This board shares a racing quadcopter's battery among its electronics: 16.8 V, 60 A steady, 160 A for ten seconds. Datum: centre of the four mounting posts, x across, tail towards +y.

It lies on four metal posts, 6 mm across, at (±15.25, ±15.25), held by M3 studs from above. A 36 mm square flight controller is centred 6 mm above it, and a deck 28 mm above it. Deck standoffs, 5 mm across, stand at (±15, 38) and (±15, -44). A metal block below, 19 x 16 mm, leaves 2 mm free at the centre.

Two 12 AWG battery leads come from the tail. Four speed controllers, one towards each corner, have pairs of 16 AWG leads that arrive flat from the sides and carry 40 A for ten seconds. Flight controller, video gear and lights need small pairs at the front, the lights' pair through a 0.5 A fuse on the board. Our placing line takes nothing under 45 mm wide. Make 2,000 a year.

The thick battery leads decide the outline. Under the flight controller they would have 6 mm to bend in, so a tongue, 26 mm wide, runs back to y = 28. Its two 3 mm holes lie at y = 23.5, which is 5.5 mm outside the flight controller, with 28 mm of height above. The tongue still ends 7.5 mm short of the standoffs. The rest is a 36 mm square.

The board is 1.2 mm FR4 with two planes of heavy copper, plus on top and minus below. Copper on both faces stays out of a 7 mm circle round each of the four 3.2 mm mounting holes, because the posts are metal and 6 mm across.

Each speed controller has two 2 mm holes near the side edge, at x = ±14.5, where only the tips of its flat leads turn down. Three pairs of 1 mm holes at y = -15.5 serve the small loads. A surface-mounted 0.5 A fuse feeds the lights' pair, whose thin wires would otherwise burn in a short circuit. At 36 mm wide the board is too narrow for placing, so it is made on a panel with rails and parted after soldering.

The part in build123d (millimetres):

```python
"""Distribution board."""

from build123d import *

CORNERS = [(1, 1), (-1, 1), (-1, -1), (1, -1)]
CLEAR_HOLE_D = 3.2
STACK_PITCH = 30.5  # standard 30.5 x 30.5 M3 flight controller stack
STACK_BOLT = (STACK_PITCH / 2, STACK_PITCH / 2)
POWER_BOARD_W, POWER_BOARD_T, POWER_BOARD_R = 36, 1.2, 2.5
TONGUE_W, TONGUE_Y, TONGUE_BLEND = 26, 28, 1  # takes the battery's leads out from under the flight controller
BATTERY_HOLE_D, BATTERY_AT = 3, (7, 23.5)  # for 12 AWG leads
ESC_HOLE_D, ESC_PLUS_AT, ESC_MINUS_AT = 2, (14.5, 2.4), (14.5, 8.2)  # for the tips of the speed controllers' 16 AWG leads, which lie flat
AUX_HOLE_D, AUX_PITCH, AUX_XS, AUX_Y = 1, 3.4, (-7.4, 0, 7.4), -15.5  # pairs for the flight controller, the video gear and the lights
AUX_PAIRS = [[(x + side * AUX_PITCH / 2, AUX_Y) for side in (1, -1)] for x in AUX_XS]


def pair(point):
    """A point and its mirror image across the board's centreline, x = 0."""
    return [point, (-point[0], point[1])]


def four(point):
    """A point and its mirror images in the other three corners of the board."""
    return [(sx * point[0], sy * point[1]) for sx, sy in CORNERS]


def rounded_outline(corners):
    """A sketch through corners (x, y, radius); a radius of 0 leaves the corner sharp."""
    with BuildSketch(mode=Mode.PRIVATE) as outline:
        Polygon(*[corner[:2] for corner in corners], align=None)
        for x, y, radius in corners:
            if radius:
                fillet(outline.vertices().sort_by_distance((x, y, 0))[0], radius)
    return outline.sketch


half = POWER_BOARD_W / 2
side = [(half, -half, POWER_BOARD_R), (half, half, POWER_BOARD_R), (TONGUE_W / 2, half, TONGUE_BLEND), (TONGUE_W / 2, TONGUE_Y, POWER_BOARD_R)]
with BuildPart() as board:
    extrude(rounded_outline([*side, *[(-x, y, r) for x, y, r in reversed(side)]]), amount=POWER_BOARD_T)
    with Locations(*four(STACK_BOLT)):
        Hole(CLEAR_HOLE_D / 2)
    with Locations(*pair(BATTERY_AT)):
        Hole(BATTERY_HOLE_D / 2)
    with Locations(*four(ESC_PLUS_AT), *four(ESC_MINUS_AT)):
        Hole(ESC_HOLE_D / 2)
    with Locations(*[spot for spots in AUX_PAIRS for spot in spots]):
        Hole(AUX_HOLE_D / 2)

result = board.part
```
